Two legs and their cross links form a parallelogram in a small walking robot, and a servo in the middle skews it. The servo's case needs a post of its own that follows the legs and takes the reaction.

From the servo's axis, seen from behind:
- Two 3 mm steel pins, fixed in the post, turn in the links in front of it: one on the axis, one 26.5 mm above.
- A strut from the servo arrives 19.7 mm below the axis. It ends in a tenon 6 × 6 mm and 3 mm long.
- Screw heads stand 2.4 mm out of the links, 13 mm to each side of both pins. They are 5.6 mm in diameter. The post swings by 15° each way and must clear them.
- The strut brings 0.15 N m when the servo stalls.
- Make 50 a year.

At stall the two pins form a couple of 0.15 / 0.0265 = 5.7 N each. The full moment runs from the tenon up to the lower pin, so that hole is the place to check. With 8 mm of width and a 3.1 mm hole in 3 mm sheet, the stress is about 5 MPa. Acrylic is ample, and the tenon's 3 mm length matches the sheet.

The post is laser cut. It stays 8 mm wide past the screw heads, whose inner edges are 10.2 mm from the middle. Below them it widens to 12 mm, which leaves about 3 mm of wall all round a 6.2 mm square mortise. The corners are rounded to 3 mm.

The pin holes are drilled to 3.1 mm, since their spacing must match the links. The pins are cemented in. A lead-in on one face helps to start them.

CAD program (FreeCAD, mm):

```python
"""Centre upright. The parallelogram's third upright, with the hip's axis at its origin. It takes the hip servo's torque"""

import FreeCAD as App
import Part
from FreeCAD import Vector

THIN, THICK = 3, 6
PIVOT_HOLE = 3.1  # drilled: a 3 mm pin is cemented in
MORTISE = THICK + 0.2  # square, for a cemented tenon as wide as it is thick
LEAD_IN = 0.3  # chamfer on one face of the drilled holes
SERVO_L = 22.8
SERVO_AXIS = 6.1  # from the output to the near end
HORN_FACE = 17  # outer face of the horn on the servo's output, above the underside of the case's ears
PIVOT_LOW = 20.5
PIVOT_HIGH = 47
UPRIGHT_H = 51
LINK_H = 8
LINK_R = 3
STRUT_W = 12
MORTISE_WALL, CENTRE_TAPER = 3, 6  # the centre upright is wider round the tenon
STRUT_DROP = SERVO_L - SERVO_AXIS + THICK / 2  # its middle, below the hip's axis
Z_FOOT = 2 * THIN
Z_EARS = Z_FOOT + HORN_FACE
Z_HIP, Z_UPPER = Z_EARS + PIVOT_LOW, Z_EARS + PIVOT_HIGH
CENTRE_PIVOTS = [(0, 0), (0, Z_UPPER - Z_HIP)]

foot = MORTISE / 2 + MORTISE_WALL
half = [(STRUT_W / 2, -STRUT_DROP - foot), (STRUT_W / 2, foot - STRUT_DROP), (LINK_H / 2, foot - STRUT_DROP + CENTRE_TAPER), (LINK_H / 2, UPRIGHT_H - PIVOT_LOW)]
points = [Vector(x, y, 0) for x, y in half + [(-x, y) for x, y in half[::-1]]]
outline = Part.Face(Part.makePolygon(points + points[:1]))
part = outline.extrude(Vector(0, 0, THIN))
part = part.makeFillet(LINK_R, [e for e in part.Edges if e.BoundBox.ZLength > THIN / 2])

cuts = [Part.makeBox(MORTISE, MORTISE, THIN + 2, Vector(-MORTISE / 2, -STRUT_DROP - MORTISE / 2, -1))]
for x, y in CENTRE_PIVOTS:
    cuts.append(Part.makeCylinder(PIVOT_HOLE / 2, THIN + 2, Vector(x, y, -1)))
    cuts.append(Part.makeCone(PIVOT_HOLE / 2, PIVOT_HOLE / 2 + LEAD_IN, LEAD_IN, Vector(x, y, THIN - LEAD_IN)))
for tool in cuts:
    part = part.cut(tool)

result = part
Part.show(result)
```
